This is the visible cover of a brass desk lamp's foot. It hides an iron weight whose top seat, 28 mm across, is 40.2 mm above the desk. Going down from that seat, the weight is 98 mm across at 27 mm, 131 mm at 34 mm and 132 mm at the bottom, 38.2 mm down. A column foot 25 mm across stands on the cover and is drawn down by an M8 rod through the centre, so the cover's top is clamped between column and weight. It must not rest on the desk, and may be up to 160 mm across. The lamp is handled daily indoors, and 1,200 covers are needed a year by a works with no deep-drawing press.

With no drawing press, a round cover in these numbers is spun from a disc of 70/30 brass, then stress relieved and polished. Spinning wants one thickness throughout, here 0.8 mm, and no sharp corners: the tightest inside radius is 1.6 mm, two thicknesses.

The crown is flat over about 30 mm, so the column's foot and the weight's seat both bear fully and the sheet is squeezed, not bent. An 8.5 mm hole clears the M8 rod.

From there a cone runs down to a stepped rim 140 mm across, staying about 1.5 mm or more off the weight. The rim ends 38.5 mm below the weight's seat, which leaves 1.7 mm to the desk. The weight carries the lamp and the thin edge carries nothing.

CAD program (FreeCAD, mm):

```python
"""Base shell, upside down: the inside of its crown, which bears on the weight's seat, is at z = 0, and +z runs down toward the desk."""

import math

import FreeCAD as App
import Part
from FreeCAD import Vector

SHELL_T = 0.8
SHELL_HOLE = 8.5
SHELL = [(0, 0), (22, 0, 20), (53, 24.5, 25), (61.7, 27, 1.6), (62, 30.5, 2.4), (69.2, 34.5, 3), (69.2, 38.5)]


def mandrel(corners, offset=0):
    """The inside of a spinning."""
    # start, middle and end of each corner's arc, moved outward by offset
    arcs = []
    for before, corner, after in zip(corners, corners[1:], corners[2:]):
        p = Vector(corner[0], 0, corner[1])
        u = (p - Vector(before[0], 0, before[1])).normalize()
        v = (Vector(after[0], 0, after[1]) - p).normalize()
        radius = math.copysign(corner[2], v.cross(u).y)
        setback = corner[2] * math.tan(u.getAngle(v) / 2)
        n0 = Vector(u.z, 0, -u.x)
        n1 = Vector(v.z, 0, -v.x)
        center = p - u * setback - n0 * radius
        arcs.append([center + n * (radius + offset) for n in (n0, (n0 + n1).normalize(), n1)])
    return arcs


corners = SHELL
wall = SHELL_T
hole = SHELL_HOLE

rim_x, rim_z = corners[-1]

# the profile starts at the edge of the centre hole
first = Vector(hole / 2, 0, 0)
edges = []
last = first
for start, middle, end in mandrel(corners):
    edges.append(Part.LineSegment(last, start).toShape())
    edges.append(Part.Arc(start, middle, end).toShape())
    last = end
for point in (Vector(rim_x, 0, rim_z), Vector(rim_x + wall, 0, rim_z)):
    edges.append(Part.LineSegment(last, point).toShape())
    last = point
for start, middle, end in reversed(mandrel(corners, wall)):
    edges.append(Part.LineSegment(last, end).toShape())
    edges.append(Part.Arc(end, middle, start).toShape())
    last = start
for point in (Vector(hole / 2, 0, -wall), first):
    edges.append(Part.LineSegment(last, point).toShape())
    last = point
profile = Part.Face(Part.Wire(edges))

result = profile.revolve(Vector(0, 0, 0), Vector(0, 0, 1), 360)
Part.show(result)
```
